On top of a buoy's mast, a satellite antenna needs a conducting surface beneath it that also holds it in place. The antenna is 92 mm across and weighs 190 g; at 3 g it pulls with about 6 N. It should hide the piece from above, as a dome closes in round its edge.

From the mast's axis, the mast's end is a 30 mm disc with an M6 thread in its middle. The antenna has a 16 mm recess, 5 mm deep, over the screw's head. Its three M3 threads, 8 mm deep, lie on a 66 mm circle at 30°, 150° and 250°, reached from below by 6 mm screws. Its coaxial plug, with an 8 mm hexagon nut, points down at x = 11, y = -27 mm. Make 200 a year for dry air under the dome.

A plain metal disc answers both needs: it is the antenna's ground plane and its bracket. It is laser-cut from 2 mm aluminium and tumbled, with no coating to come between it and the mast.

At 84 mm across it stays 4 mm inside the antenna's edge all round, yet reaches 9 mm beyond the screws' centres. The central 6.6 mm hole takes the M6 screw, whose head disappears into the antenna's recess. Three 3.4 mm holes pass the M3 screws from below, and 4 mm of each screw engages.

The plug's nut measures 9.2 mm over its corners, so its hole is 12 mm. That hole's edge stays 8 mm clear of the mast. The uneven screw pattern lets the antenna go on only one way round. A load of 6 N is slight for 2 mm sheet.

The model, in CadQuery:

```python
"""Ground plane."""

import math
import cadquery as cq

CLEAR_M3 = 3.4
CLEAR_M6 = 6.6
SHEET_T = 2
GROUND_D = 84
ANTENNA_SCREWS = 66
ANTENNA_JACK, JACK_HOLE = (11, -27), 12


def polar(radius, degrees):
    return radius * math.cos(math.radians(degrees)), radius * math.sin(math.radians(degrees))


ANTENNA_STUDS = [polar(ANTENNA_SCREWS / 2, a) for a in (30, 150, 250)]

result = (
    cq.Workplane("XY")
    .circle(GROUND_D / 2)
    .circle(CLEAR_M6 / 2)
    .pushPoints(ANTENNA_STUDS)
    .circle(CLEAR_M3 / 2)
    .pushPoints([ANTENNA_JACK])
    .circle(JACK_HOLE / 2)
    .extrude(SHEET_T)
)
```
